When a centrifuge lid is lowered, this part finds the rotor's central hole and leads an M6 bolt to the thread in the shaft below. Once the bolt is tightened, it passes the load into the rotor.

Heights are from the rotor's floor, which has a 13 mm hole with a 0.5 mm chamfer. Disc springs, 18 mm outside and 8.2 mm bore, stand 6.4 mm high when pressed with 1.96 kN. A nut above them has an 8 mm socket, open at 8.4 mm with its floor at 18.4 mm; there the part must stop it, taking a further 1.5 kN. The bolt's neck, 4.8 mm thick, spans from 9.75 mm below the floor to 17.25 mm above, with M6 thread beyond each end. The bolt rises 8 mm to leave the shaft. Part and springs must then hang on it. Steam reaches 121 °C; 800 a year.

The part is a flange with a nose below and a tube above. The nose tapers from 12 to 8 mm over 5 mm, so it finds the 13 mm hole. Below the hole's chamfer it is at most 11.6 mm thick, which leaves 0.7 mm of play all round; it guides but does not centre.

The flange, 18.5 mm across and 2 mm thick, supports the springs and rests on the floor. The 7.9 mm tube guides them and ends at 18.4 mm, where it stops the nut. Its 18.8 mm² section carries 1.5 kN at about 80 MPa, and its chamfered end about 110 MPa.

A 3 mm length of M6 thread lies deep inside, from 0.5 mm below the floor to 2.5 mm above. Wound past the bolt's end thread, it floats on the neck. The bolt can rise 9.25 mm before the threads meet, more than the 8 mm it needs, and the tube is then still in the socket, so the springs cannot escape. The rest of the bore is 6.2 mm.

It is turned from 303 bar, tube first, then nose, counterbore and thread from the other end, and passivated.

CAD program (build123d, mm):

```python
"""Thrust cone. z = 0 on the face that bears on the rotor's floor. Wound past the bolt's thread, it keeps the springs captive."""

from build123d import *

THREAD = 6
CLEAR_D = 6.2
SOCKET_D = 8
SOCKET_H = 10
DISC_PAIRS = 3
DISC_T = 1
DISC_CONE = 0.4
SPRING_TRAVEL = 0.8
FLANGE_D, FLANGE_H, CONE_D, CONE_TIP, CONE_H = 18.5, 2, 12, 8, 5
TUBE_D, TUBE_EDGE = SOCKET_D - 0.1, 0.2
KEEPER_DEPTH, KEEPER_L = 4.5, 3
STACK_H = DISC_PAIRS * (2 * DISC_T + DISC_CONE) - SPRING_TRAVEL
TUBE_TOP = FLANGE_H + STACK_H + SOCKET_H


def corners(sketch, *points):
    """The corners of a half section at these (r, z)."""
    return [sketch.vertices().sort_by_distance((*point, 0))[0] for point in points]


with BuildPart() as cone:
    with BuildSketch(Plane.XZ) as half:
        Polygon((0, -CONE_H), (CONE_TIP / 2, -CONE_H), (CONE_D / 2, 0), (FLANGE_D / 2, 0), (FLANGE_D / 2, FLANGE_H),
                (TUBE_D / 2, FLANGE_H), (TUBE_D / 2, TUBE_TOP), (0, TUBE_TOP), align=None)
        chamfer(corners(half, (TUBE_D / 2, TUBE_TOP)), TUBE_EDGE)
    revolve(axis=Axis.Z)
    tip, *_, top = cone.faces().sort_by(Axis.Z)
    with Locations(tip):
        CounterBoreHole(THREAD / 2, CLEAR_D / 2, KEEPER_DEPTH)
    with Locations(top):
        Hole(CLEAR_D / 2, CONE_H + TUBE_TOP - KEEPER_DEPTH - KEEPER_L)

result = cone.part
```
